The front of a robot gripper needs a lid that also carries the drive hanging below it. Datum: its centre, x along the jaws' travel.

- The body's rim measures 92 × 72 mm with 13 mm corners. It has M3 threads at (±38, ±30.5) and 3 mm dowels at (±41.5, 0), whose distance scatters by ±0.1 mm.
- The drive's guide takes M3 screws at (±24, ±29).
- Two jaw tenons, 18 × 8 mm with 2 mm corners, pass through. Closed, one is centred at (−9.5, 17.5); it moves 19 mm toward +x to open, where it must stop, and 1 mm the other way. The second is placed by a half turn about the centre.
- The jaws sweep 5 mm above the body's rim.
- Up to 54 Nm of twist passes from guide to body.
- A 1 mm gasket lies in a rebate along the rim's outer edge, 2 mm wide and 0.8 mm deep, outside screws and dowels.
- Under each tenon's way runs a rack, its flat back 1.2 mm below the lid.
- Coolant mist; 4,000 a year.

Nothing here needs height, so the lid is a flat plate, laser cut from 3 mm aluminium 5052 and anodised. It leaves 2 mm under the jaws, and all eight screws are countersunk to keep that free.

The slots are 38 × 8.6 mm: tenon, 19 mm of stroke and 1 mm beyond closed. The slot's end is the opening stop, and 0.3 mm on each side lets the tenon pass without rubbing, since the rails guide it. Against the mist, greased felt 1.5 mm thick is glued round each slot on the underside. The rack's back presses it to 1.2 mm and covers the slot over the whole stroke.

Two round dowel holes would clash with the scatter of the dowels. One hole is a close 3.02 mm. The other is a slot, 3.04 × 3.54 mm, that points at the first, so it takes up the distance and still stops rotation. If the screws slipped, 54 Nm over 83 mm would put 650 N on each dowel, or 92 MPa. Both openings pierce the lid inside the gasket, and the slot leaves 0.27 mm free at each end of its dowel, where mist can creep in. A drop of sealant over each dowel must close them once the lid is screwed down.

Hole, slot and countersinks are cut in one set-up to keep them true to each other.

The part in build123d (millimetres):

```python
"""Gripper cover. The jaws' tenons pass its slots freely, and end their opening stroke there. One dowel locates it in a hole; the other clocks it in a slot that points at the first.
z counts from the robot's tool face, so the plate lies from z = 117, on the body, to 120, under the jaws."""

from types import SimpleNamespace as Sizes
from build123d import *

CLEARANCE = {2: 2.4, 3: 3.4, 4: 4.5, 5: 5.5, 6: 6.6}
SINK_D = 6.9  # countersink for ISO 10642 M3
SLIP = 0.02  # play for a dowel: once on the hole's diameter, twice on the slot's width
CAP_SCREW_IN = 7.5  # from the outside
GASKET_GAP = 0.8
BAND_T, BAND_PROUD = 1.5, 0.2
PILOT_LENGTH = 3
ONE_WAY = (0, 90, 180, 300)  # the dowels of a clamped seam fit in one position only
BEARING_W, SEAL_W = 7, 4
SPOT_DEPTH = 0.5
POST, BOARD_POST = 20, 10
PLATE_T = 3
COIL_TOP = 6
CONE_LEFT = 0.3
FRICTION = Sizes(t=1.5, wide=3.5, play=0.1, flute_d=3, flute=1.1, tabs=(60, 180, 300))  # the washer on each side of the star; its tabs lie in flutes of the hub
PLATE_Z = POST - SPOT_DEPTH
BOARD_Z = PLATE_Z + PLATE_T + BOARD_POST


def joint_size(**given):
    """One size of the robot arm's joints, with their gear, motor and brake. The lid takes only the wrist's dowel, 3 mm, from these."""
    j = Sizes(**given)
    j.r = j.d / 2
    j.clamped = hasattr(j, "neck_r")
    j.under_band = j.r + BAND_PROUD - BAND_T
    j.reach = j.band / 2 if j.clamped else j.band  # of a male flange, from the band's edge to the mating face
    j.mate = -j.out - j.reach
    j.ring_top = j.seat + j.ring_w
    j.race_top = j.ring_top + j.race_w
    j.hat_top = j.race_top + j.hat_t
    j.shoulder = j.hat_top + j.rear_t
    j.rear_bearing = j.shoulder - 3 - SEAL_W - BEARING_W
    j.front_seal = j.seat - BEARING_W - 0.5 - SEAL_W
    j.nose = min(j.mate - (PILOT_LENGTH if j.clamped else 0), j.front_seal - j.tube_seat - 1)
    j.slip_gap = FRICTION.t + j.slip.count * j.slip.t + CONE_LEFT  # from the hub's shoulder to the star
    j.stack_low = j.shoulder + 1.5 + j.coil
    j.deck = j.stack_low + j.stack + j.coil - COIL_TOP
    j.tube_low, j.tube_top = j.nose + 1, j.deck + BOARD_Z + 1.5
    j.pin_r = j.motor_d / 2 + 5
    j.star_r = j.pin_r - 1.75
    j.post_r = j.r - j.wall - 4  # the standoffs' corners clear the star by 1.5 or more, however they are turned
    j.board_r = j.r - 12.5
    j.board_post_r = j.board_r - 4
    j.tie_post_r = j.board_r + 3.5
    j.cap_screw_r = j.r - CAP_SCREW_IN
    return j


LARGE = joint_size(
    name="Large", d=151, out=81, band=13, port=82, crotch=5, flank=30, rim=54.5, rim_slope=20.5, crown=88.5, crown_edge=10, cap_screws={30: 16, 90: 35, 150: 50, 210: 50, 270: 35, 330: 16},
    wall=4.5, web=9, neck_r=60, vee_r=64.5, pilot_r=40, clamp_screw_r=69, dowel=(5, 10), dowel_r=48, dowels=ONE_WAY,
    gear=32, pitch_d=81.3, gear_d=142, gear_pcd=132, gear_screw=(5, 45), seat=-72, ring_d=110, ring_w=14, ring_pcd=100, ring_screw=(5, 35), ring_screws=12, ring_start=15,
    race_d=118, race_w=27, hat_t=3.5, rear_t=6, shaft_d=30, shaft_bore=24, bearing="6806", seal_d=38, tube_d=20, tube_seat=6, tube_bearing=27, key=10,
    motor_d=115, stack=25, coil=6.5, gap_d=87, rotor_bore=72, slots=24, poles=28, motor="4.3 N m, 48 V, wound for 2100 rpm",
    brake_d=35, slip=Sizes(d=47, t=0.8, free=1.8, newtons=470, count=2, grams=4.7), clip=(33, 1.5), disc_r=27, plate_r=45, posts=(60, 180, 300), brake_at=120, leads_at=240, heads_at=(163, 197),
    encoders_at=(163, 197), centre_socket=(30, 330), bus_pins=4, phase_leads=2, phase_wire="AWG18", phase_amps=17.7, pin_long=23, heat_r=43, bundle=4,
    grams=Sizes(ring=470, cup=270, cam=290, outer=960, inner=1040, stack=600, coils=321, rotor=367), rated=281, peak=330, speed=120)
MEDIUM = joint_size(
    name="Elbow", d=118, out=63, band=13, port=69, crotch=4, flank=24, rim=38, rim_slope=24.5, crown=66.5, crown_edge=9, cap_screws={45: 16, 135: 40, 225: 40, 315: 16},
    wall=4, web=7.5, neck_r=45, vee_r=48.8, pilot_r=29, clamp_screw_r=52.8, dowel=(4, 10), dowel_r=35, dowels=ONE_WAY,
    gear=25, pitch_d=63.5, gear_d=110, gear_pcd=102, gear_screw=(4, 35), seat=-61, ring_d=85, ring_w=10, ring_pcd=75, ring_screw=(4, 20), ring_screws=12, ring_start=15,
    race_d=90, race_w=21, hat_t=3, rear_t=4.5, shaft_d=25, shaft_bore=19.5, bearing="6805", seal_d=33, tube_d=17, tube_seat=8, tube_bearing=23, key=8,
    motor_d=85, stack=18, coil=5.5, gap_d=63, rotor_bore=51, slots=18, poles=20, motor="1.9 N m, 48 V, wound for 3100 rpm",
    brake_d=30, slip=Sizes(d=42, t=0.8, free=1.8, newtons=530, count=1, grams=4.1), clip=(28.6, 1.5), disc_r=23, plate_r=35, posts=(60, 180, 300), brake_at=90, leads_at=270, heads_at=(155, 205),
    encoders_at=(155, 205), centre_socket=(26, 35), bus_pins=3, phase_leads=2, phase_wire="AWG20", phase_amps=11.9, pin_long=LARGE.pin_long, heat_r=29.5, bundle=2.6,
    grams=Sizes(ring=190, cup=130, cam=140, outer=480, inner=470, stack=273, coils=160, rotor=155), rated=140, peak=150, speed=180)
SMALL = joint_size(
    name="Wrist", d=91, out=55, band=10, port=54.85, crotch=3.5, flank=18, rim=32, rim_slope=23, crown=55, crown_edge=8, cap_screws={60: 16, 180: 35, 300: 16},
    wall=3.5, spigot_r=41, lip_r=34, dowel=(3, 8), dowel_r=37.5, dowels=(90,),
    gear=17, pitch_d=43.2, gear_d=80, gear_pcd=74, gear_screw=(3, 25), seat=-51.5, ring_d=60, ring_w=7.5, ring_pcd=54, ring_screw=(3, 25), ring_screws=12, ring_start=15,
    race_d=64, race_w=14, hat_t=2.5, rear_t=4, shaft_d=20, shaft_bore=16.2, bearing="6804", seal_d=28, tube_d=15, tube_seat=4.5, tube_bearing=21, key=6,
    motor_d=60, stack=10, coil=4.5, gap_d=43, rotor_bore=33, slots=18, poles=20, motor="0.5 N m, 48 V, wound for 3100 rpm",
    brake_d=25, slip=Sizes(d=35, t=0.6, free=1.35, newtons=230, count=1, grams=2.1), clip=(23.9, 1.2), disc_r=19, plate_r=29, posts=(30, 150, 270), brake_at=90, leads_at=240, heads_at=(122, 208),
    encoders_at=(124, 190), centre_socket=(22, 320), bus_pins=3, phase_leads=1, phase_wire="AWG22", phase_amps=4.3, pin_long=18, heat_r=None, bundle=MEDIUM.bundle,
    grams=Sizes(ring=74, cup=53, cam=43, outer=180, inner=150, stack=92, coils=48, rotor=54), rated=37, peak=54, speed=180)
BODY = Sizes(neck_d=69, wedge=30, wedge_long=12, head_low=70, long=92, wide=72, corner=13, front=117, wall=3, floor=5, boss=(38, 30.5),
             rebate=2, dowel_x=41.5, dowel_deep=5.2, rib=(3, 2.5))
BODY.rim = BODY.front - GASKET_GAP  # the floor of the gasket's rebate
COVER_T = 3
DOWEL_SLOT = Sizes(long=0.5, wide=SMALL.dowel[0] + 2 * SLIP)  # in the cover, for its second dowel; long: between its centres
STROKE, OVERTRAVEL = 19, 1  # each finger; its slide can go on past where the tips meet, so that they press on thin work too
WIPER = Sizes(t=1.5, gap=1.2, wide=2.4)
RACK = Sizes(middle=-STROKE / 2, long=63, back=25, high=7, screws=4.5, screw_y=17.5, dowels=28)
RACK.top = BODY.front - WIPER.gap
RACK.low = RACK.top - RACK.high
SLIDE_T = 5.6
CARRIAGE = Sizes(long=28.9, block=18.9, wide=20, low=2, top=10, holes=(10, 15), deep=3, apart=34)  # two to a finger: 1 kN on each at the full grip, of 2.5 kN static
GUIDE = Sizes(long=68, wide=64, wall=4.5, lip=6, t=5.5, land=1, screws=(24, 29), posts=(29, 23))
GUIDE.floor = RACK.low - SLIDE_T - CARRIAGE.top
GUIDE.low = GUIDE.floor - GUIDE.t
JAW = Sizes(tail=-20, start=1.5, end=26, low=122, top=131, corner=2, inside=4.5, tenon=18, tenon_w=8, play=0.3)
DOWN = (Align.CENTER, Align.CENTER, Align.MAX)


def upward(r, angles, z):
    return [Rot(0, 0, a) * Pos(r, 0, z) for a in angles]


def drilled(d, depth, above=0.0):
    """Holes at the current locations, flat at the bottom."""
    with Locations((0, 0, above)):
        Cylinder(d / 2, depth + above, align=DOWN, mode=Mode.SUBTRACT)


def countersunk(depth):
    """Seats for M3 countersunk screws at the current locations."""
    drilled(CLEARANCE[3], depth)
    with Locations((0, 0, 0.2)):
        Cone(1, SINK_D / 2 + 0.2, SINK_D / 2 - 0.8, align=DOWN, mode=Mode.SUBTRACT)


def body_outline(less):
    with BuildSketch() as outline:
        RectangleRounded(BODY.long - 2 * less, BODY.wide - 2 * less, BODY.corner - less)
    return outline.sketch


BODY_BOSSES = [Pos(x * BODY.boss[0], y * BODY.boss[1], BODY.front) for x in (-1, 1) for y in (-1, 1)]
COVER_DOWELS = upward(BODY.dowel_x, (0, 180), BODY.front)
GUIDE_SCREWS = [Pos(x * GUIDE.screws[0], y * GUIDE.screws[1], BODY.front) for x in (-1, 1) for y in (-1, 1)]
COVER_SCREWS = [Pos(place.position.X, place.position.Y, BODY.front + COVER_T) for place in GUIDE_SCREWS + BODY_BOSSES]
COVER_SLOT = (JAW.tenon + STROKE + OVERTRAVEL, JAW.tenon_w + 2 * JAW.play)
COVER_SLOTS = [Rot(0, 0, a) * Pos(RACK.middle + (STROKE - OVERTRAVEL) / 2, RACK.screw_y) for a in (0, 180)]


def cover_outline():
    with BuildSketch() as outline:
        add(body_outline(0))
        with Locations(*COVER_SLOTS):
            RectangleRounded(*COVER_SLOT, JAW.corner, mode=Mode.SUBTRACT)
    return outline.sketch


with BuildPart() as cover:
    extrude(Pos(0, 0, BODY.front) * cover_outline(), COVER_T)
    with Locations(*COVER_SCREWS):
        countersunk(COVER_T)
    with Locations(COVER_DOWELS[0]):
        drilled(SMALL.dowel[0] + SLIP, 0, above=COVER_T)
    with BuildSketch(Plane(COVER_DOWELS[1])):
        SlotCenterToCenter(DOWEL_SLOT.long, DOWEL_SLOT.wide)
    extrude(amount=COVER_T, mode=Mode.SUBTRACT)

result = cover.part
```
